A swing arm at the end of a small tracked chassis needs a spring round its pivot to press its wheel down; 100,000 a year for the right side. The wheel is 17 mm ahead of the pivot at the lower stop and 18.4 mm at the top, 22.4 degrees higher. It carries 0.4 N of weight and 0.8 N of track pull, and may sink up to 2.5 mm under them. The pivot stud is 5.0 mm across. Round it, hull and arm leave a ring 7.2 mm across and 3.9 mm long. The hull has an upright slot behind the stud for a fixed end, 4.5 mm high and 1.3 mm wide; the arm has an upright face ahead of the stud, 3.45 mm from its axis. Use is indoors and dry.

The room is a short ring, so a torsion coil with two straight legs fits best. I coil it from 0.8 mm stainless 301 wire, 6.9 mm outside, with 2.5 turns at 1 mm pitch: 3.3 mm long over the coil, and 3.7 mm over the legs, which run on at its slope, in the 3.9 mm there is. The rate is 193,000 x 0.8⁴ / (64 x 6.1 x 2.5) = 81 N mm per radian. Wound up by 18 degrees at the lower stop it gives 25 N mm, or 1.5 N at the wheel, and at the top 57 N mm, or 3.1 N. Play on the stud takes part of that, which the allowed sinking covers. Wire of 0.6 mm would give under 1 N even at the top. Rising winds the coil tighter, to about 5.15 mm inside, which still clears the stud. Both legs are 4 mm long and point up, so the fixed one presses on the hull with about 14 N at full travel. The shape shown is the fitted one.

The part in build123d (millimetres):

```python
"""Right end spring, as fitted at the lower stop. The pivot's axis is z, which points outboard; x is forward and y is up."""

from build123d import *

SIDES = {"left": -1, "right": 1}
COIL_D = 6.9
COIL_TURNS = 2.5
COIL_PITCH = 1
COIL_LEG = 4
END_WIRE = 0.8


def coil_path(wire):
    """Centre line of a right spring, from the tip of the hull's leg to the tip of the arm's."""
    with BuildLine() as path:
        coil = Helix(COIL_PITCH, COIL_TURNS * COIL_PITCH, (COIL_D - wire) / 2, mode=Mode.PRIVATE).rotate(Axis.Z, 180)
        Line(coil @ 0 - (coil % 0) * COIL_LEG, coil @ 0)
        add(coil)
        Line(coil @ 1, coil @ 1 + (coil % 1) * COIL_LEG)
    return path.wire()


wire = END_WIRE
side = SIDES["right"]

path = coil_path(wire)
with BuildPart() as spring:
    with BuildSketch(Plane(path @ 0, z_dir=path % 0)):
        Circle(wire / 2)
    sweep(path=path)
    if side < 0:
        mirror(about=Plane.XZ, mode=Mode.REPLACE)

result = spring.part
```
